- A panel board's breakers snap onto two vertical hat rails. This part joins a rail to a horizontal steel bridge, at four crossings a board: 6,000 a year.
- Bridge: a channel 30 wide with lips 12 deep toward the wall, measured before its powder coat of 0.08. The upper lip has two M4 threads, 18 apart, centred on the rail's middle position and 7.5 behind the bridge's front face. Their screws have washers 8 across.
- Rail: base 27 wide, with slots 16 × 5.3 along its length for M5. Its back lies 1.5 in front of the bridge's face, so that the breakers meet their supply pins.
- Adjustment: breakers differ in length, so the rail must be settable 3 to each side along the bridge, then locked.
- Load: a 150 N push on the top breaker brings up to 132 N onto one crossing, toward the wall.
- The rail must be earthed through this joint. Dry room.

The rail has to slide along the bridge and stay square to it, so the part is a short channel that straddles the bridge. At 6,000 a year a small progressive die pays. Mild steel 1.5 thick puts the rail at the asked height with no spacer, and the push goes straight through the web into the bridge.

Inside, the channel is 30.8 wide. Four powder coats, two on each part, take 0.32 of the 0.8 play. A folded width varies by about 0.2 either way, on the saddle and on the bridge, so a narrow saddle on a wide bridge takes another 0.4, which leaves 0.08 at the worst. With a play of 0.4 such a pair would be 0.32 too tight, and jam. The screws draw the upper lip against the bridge, so the rail stays square all the same.

Slots 11 long let an M4 screw move 3.5 each way, where 3 is asked. They are 5 high and lie 9 behind the front face, in line with the bridge's threads. An 8 mm washer then ends 13 back, so the lips are 14 deep. At 38 long the saddle still carries the whole washer at either end of the travel. Both lips are slotted, so it fits either way round.

A clinched M5 stud in the middle holds the rail, with its nut in front. Serrated washers on the M4 screws cut through the powder and earth the joint.

The part in build123d (millimetres):

```python
"""Rail saddle, drawn with z out of the wall and z = 0 on its front face, 1.5 in front of the bridge's.

BRIDGE_Z, SADDLE_Z and SADDLE_SCREW_Z count from the back of the board's box.
"""

from build123d import *

T = 1.5
BRIDGE_W = 30
BRIDGE_Z = 50
CLINCH_STUD = 5
SADDLE_L, SADDLE_LIP, SADDLE_PLAY = 38, 14, 0.8  # play for four powder coats and the spread of two folded widths
SADDLE_Z = BRIDGE_Z + T
SADDLE_SCREW_PITCH = 18
SADDLE_SCREW_Z = 42.5
SADDLE_SLOT = (11, 5)  # the rail moves 3 each way, to suit breakers 80 to 90 long


def mirrored(half):
    return [(-u, v) for u, v in reversed(half)] + half


def channel_line(width, depth, t=T):
    """A channel whose web has its outer face on z = 0."""
    return mirrored([((width - t) / 2, -t / 2), ((width - t) / 2, -depth)])


SADDLE_LINE = channel_line(BRIDGE_W + 2 * T + SADDLE_PLAY, SADDLE_LIP)


def folded(line, width, t=T, plane=Plane.XZ):
    """A strip bent along its middle line."""
    with BuildPart() as strip:
        with BuildSketch(plane):
            with BuildLine():
                FilletPolyline(*line, radius=1.5 * t)
            trace(line_width=t)
        extrude(amount=width / 2, both=True)
    return strip.part


with BuildPart() as saddle:
    add(folded(SADDLE_LINE, SADDLE_L, plane=Plane.YZ))
    Hole(CLINCH_STUD / 2)
    with BuildSketch(Plane.XZ), Locations((0, SADDLE_SCREW_Z - SADDLE_Z)), GridLocations(SADDLE_SCREW_PITCH, 0, 2, 1):
        SlotOverall(*SADDLE_SLOT)
    extrude(amount=BRIDGE_W, both=True, mode=Mode.SUBTRACT)

result = saddle.part
```
